When a small toy drone drifts into a wall, this part touches first and keeps the wall off the propeller. One sits at each of the four rotors, so 800,000 are needed a year. Datum: rotor axis, and the top of the motor pod's two lugs as height 0; mm.
- Pod: round, 8.33 diameter at height 0, 8.24 at its top at 4.4.
- Lugs: at 90° either side of the outward direction. Each has a slot 1.5 wide, from radius 4.12 to 5.45. From 1.7 down, a notch reaches in to radius 3.75 under a ceiling that slopes 35°.
- A ledge 3.2 wide on the outward side also ends at height 0, out to radius 5.06.
- Propeller: tip radius 20, lowest edges at 7.0.
- Neighbouring rotor axes are 51 and 53 away. Outward there is room to radius 26.7, for the craft measures 106 x 104 over its guards, to the nearest mm.
- The craft weighs 30 g and hits at 1 m/s.
- It goes on and off by hand and must not rattle.

A full ring would run into the next rotor's ring, so the rim is an arc of 100 degrees facing outward. Its outer radius is 26.6 mm, with 4.9 between blade tip and rim. Two spokes carry it from below and pass about 2 mm under the tips.

I mould it in PP, which stands repeated clipping. The collar covers 204 degrees, a little more than half, so it can spring open while the barbs pass the slots. The tangs fill the slots' width and thin from 1.0 to 0.75 mm to give the barbs room. The barbs' sloping backs draw the collar down with 0.04 mm of grip, which takes out the play. I expect 5 to 9 N to pull it off, to be tested.

The spokes are the weak spot: 2 N down on the rim puts 1 N x 20.3 mm / 0.68 mm³ = 30 MPa in each root, about PP's yield. The guard then bends and is replaced.

The model, in build123d:

```python
"""Guard. The origin is on the rotor axis at the top of the lugs, and +x points outward. Only LUG_Z and CATCH_Z are heights above the ground, where the lugs' top is at 19.6."""

import math
from build123d import *

DRAFT = 0.6
LEAN = math.tan(math.radians(DRAFT))
LUG_R = 6.25
LUG_Z = (16.8, 19.6)
TANG_T = 1
SLOT_W = 1.5
BARB_R = 3.8
CATCH_Z = 17.9
TANG_TIP_T = 0.75  # a tang thins toward its tip, so that its barb has room to spring back in the slot
GUARD_GRIP = 0.04  # by so much the collar and the barbs' sloping backs press on the pod
BARB_ANGLE = 35  # from the level
BARB_FALL = math.tan(math.radians(BARB_ANGLE))
COLLAR_R, COLLAR_H, COLLAR_ARC = (4.12, 5.4), 3.4, 204
SPOKE_ANGLE, SPOKE_ROOT, SPOKE_TIP = 39, (1.3, 1.9), (1.1, 1.2)  # width and height of a spoke at its two ends
SPOKE = [(4.9, 2.1), (9, 2.5), (13.5, 3.2), (18, 4.3), (22, 5.6), (25.7, 6.7)]  # radius, height
RIM_R, RIM_ARC, RIM_W, RIM_END_W, RIM_H = 26.6, 100, 1.7, 1.2, 1.4


def block(xs, ys, zs, taper=0):
    """A block between these limits that stands on zs[0] and narrows by taper degrees toward zs[1]."""
    with BuildPart() as part:
        with BuildSketch(Plane.XY.offset(zs[0])):
            with Locations((sum(xs) / 2, sum(ys) / 2)):
                Rectangle(abs(xs[1] - xs[0]), abs(ys[1] - ys[0]))
        if taper:
            less = 2 * abs(zs[1] - zs[0]) * math.tan(math.radians(taper))
            with BuildSketch(Plane.XY.offset(zs[1])):
                with Locations((sum(xs) / 2, sum(ys) / 2)):
                    Rectangle(abs(xs[1] - xs[0]) - less, abs(ys[1] - ys[0]) - less)
            loft(ruled=True)
        else:
            extrude(amount=zs[1] - zs[0])
    return part.part


def guard_tang():
    """As wide as its slot. The barb's sloping back draws the collar down, and lets go at a pull of 5 to 9 N."""
    inner, outer, end, tip = COLLAR_R[0], COLLAR_R[0] + TANG_T, COLLAR_R[0] + TANG_TIP_T, LUG_Z[0] - LUG_Z[1]
    back = CATCH_Z - LUG_Z[1] + GUARD_GRIP * math.hypot(1, BARB_FALL)
    crest, half = back - (inner - BARB_R) * BARB_FALL, SLOT_W / 2 + (LUG_Z[1] - CATCH_Z) * LEAN
    flank = [(half, 0), (half + (tip + 0.4) * LEAN, tip + 0.4), (half - 0.25, tip)]
    with BuildPart() as tang:
        with BuildSketch(Plane.YZ):
            Polygon((inner, 0), (inner, back), (BARB_R, crest), (BARB_R, crest - 0.1), (inner + 0.1, tip), (end - 0.2, tip), (end, tip + 0.4), (outer, 0), align=None)
        extrude(amount=SLOT_W, both=True)
        with BuildSketch(Plane.XZ):
            Polygon(*flank, *[(-x, z) for x, z in flank[::-1]], align=None)
        extrude(amount=LUG_R, both=True, mode=Mode.INTERSECT)
    return tang.part


(inner, outer), tang = COLLAR_R, guard_tang()
root_z, rim_z = SPOKE[0][1], SPOKE[-1][1]
with BuildPart() as spoke:
    for radius, z in SPOKE:
        out = (radius - SPOKE[0][0]) / (SPOKE[-1][0] - SPOKE[0][0])
        with BuildSketch(Plane.YZ.offset(radius)):
            with Locations((0, z)):
                RectangleRounded(*(root + out * (end - root) for root, end in zip(SPOKE_ROOT, SPOKE_TIP)), 0.35)
    loft()
with BuildPart() as rim:
    end = math.radians(RIM_ARC / 2)
    with BuildSketch(Plane.XY.offset(rim_z - RIM_H / 2 + 0.1)):
        with BuildLine():
            out, back = ([(size * math.cos(end), side * size * math.sin(end)) for side in (-1, 1)] for size in (RIM_R, RIM_R - RIM_END_W))
            outside = ThreePointArc(out[0], (RIM_R, 0), out[1])
            TangentArc(out[1], back[1], tangent=outside % 1)
            ThreePointArc(back[1], (RIM_R - RIM_W, 0), back[0])
            TangentArc(out[0], back[0], tangent=-(outside % 0))
        make_face()
    extrude(amount=RIM_H - 0.2)
    fillet(rim.edges().filter_by(Plane.XY), 0.35)
with BuildPart() as guard:
    with BuildSketch(Plane.XZ.rotated((0, 0, -COLLAR_ARC / 2))) as section:
        Polygon((inner, 0), (outer - 0.02, 0), (outer, root_z), (outer - 0.03, COLLAR_H), (inner + COLLAR_H * LEAN, COLLAR_H), align=None)
        fillet(section.vertices().group_by(Axis.Y)[-1], 0.3)
    revolve(revolution_arc=COLLAR_ARC)
    add(block((-SLOT_W / 2 - 0.05, SLOT_W / 2 + 0.05), (-inner, inner), (0, COLLAR_H), -DRAFT), mode=Mode.SUBTRACT)  # flats above the barbs
    with PolarLocations(0, 2):
        add(tang)
    for side in (-1, 1):
        add(spoke.part.rotate(Axis.Z, side * SPOKE_ANGLE))
    add(rim.part)

result = guard.part
```
